Two small gearmotors in a sensor stand each drive a worm. The worm has bearings of its own; the motor only turns it. I need the adapter that joins motor and worm frame, and lets the motor be centred on the worm at assembly. Ten a year.

From the shaft axis: the frame's end face is 24 mm wide, reaches 12 mm above the axis and 18 mm below, and has two M2.5 threads, 9 mm to each side and 9 mm up.

The motor is 20 mm in diameter. Its face has a pilot of 7 mm, 1.5 mm high, a 4 mm shaft, and two M2.5 threads, 4.5 mm deep, 7.5 mm above and below the axis. The motor's face must be 2.5 mm from the frame.

Torque is 0.27 N m at most. It is dry inside, with some grease.

At 0.27 N m the forces are small: 0.27 / 0.015 = 18 N on each motor screw and 15 N on each frame screw. A flat plate of 2.5 mm aluminium 5052 is plenty. The laser cuts the 24 x 24 mm outline; the small holes are drilled in a jig.

The motor's pilot sits in a reamed 7 mm hole. Its two screws come from the frame's side and are countersunk, since their heads would otherwise stand against the frame. An M2.5 x 6 screw then reaches 3.5 mm into the motor's 4.5 mm thread.

The two holes to the frame are 2.9 mm. That gives 0.2 mm of movement all round: the screws are tightened while the worm turns, and the motor finds its own centre. They lie in the plate's upper corners, where a 4.5 mm screw head just passes the motor's body, with 0.5 mm between them.

The model, in build123d:

```python
"""Motor plate. Its screws are tightened while the worm turns, which centres the gearmotor. z = 0 is the face on the worm frame"""

from build123d import *

CLEAR = {2.5: 2.9, 3: 3.4, 4: 4.5, 5: 5.5, 6: 6.6, 8: 9}  # clearance holes, ISO 273
SINK = 2.24  # countersink over thread diameter, ISO 10642
CAGE_W = 24
MOTOR_PLATE_T, MOTOR_PLATE_SCREWS = 2.5, [(-9, 9), (9, 9)]
SMALL_PILOT = 7
SMALL_SCREWS = 15
SMALL_MOTOR_HOLES = [(0, -SMALL_SCREWS / 2), (0, SMALL_SCREWS / 2)]

with BuildPart() as plate:
    with BuildSketch():
        RectangleRounded(CAGE_W, CAGE_W, 1.5)
    extrude(amount=MOTOR_PLATE_T)
    Hole(SMALL_PILOT / 2)
    with Locations(*MOTOR_PLATE_SCREWS):
        Hole(CLEAR[2.5] / 2)
    with Locations(*[Pos(x, y) * Rot(180, 0, 0) for x, y in SMALL_MOTOR_HOLES]):
        CounterSinkHole(CLEAR[2.5] / 2, SINK * 2.5 / 2, counter_sink_angle=90)

result = plate.part
```
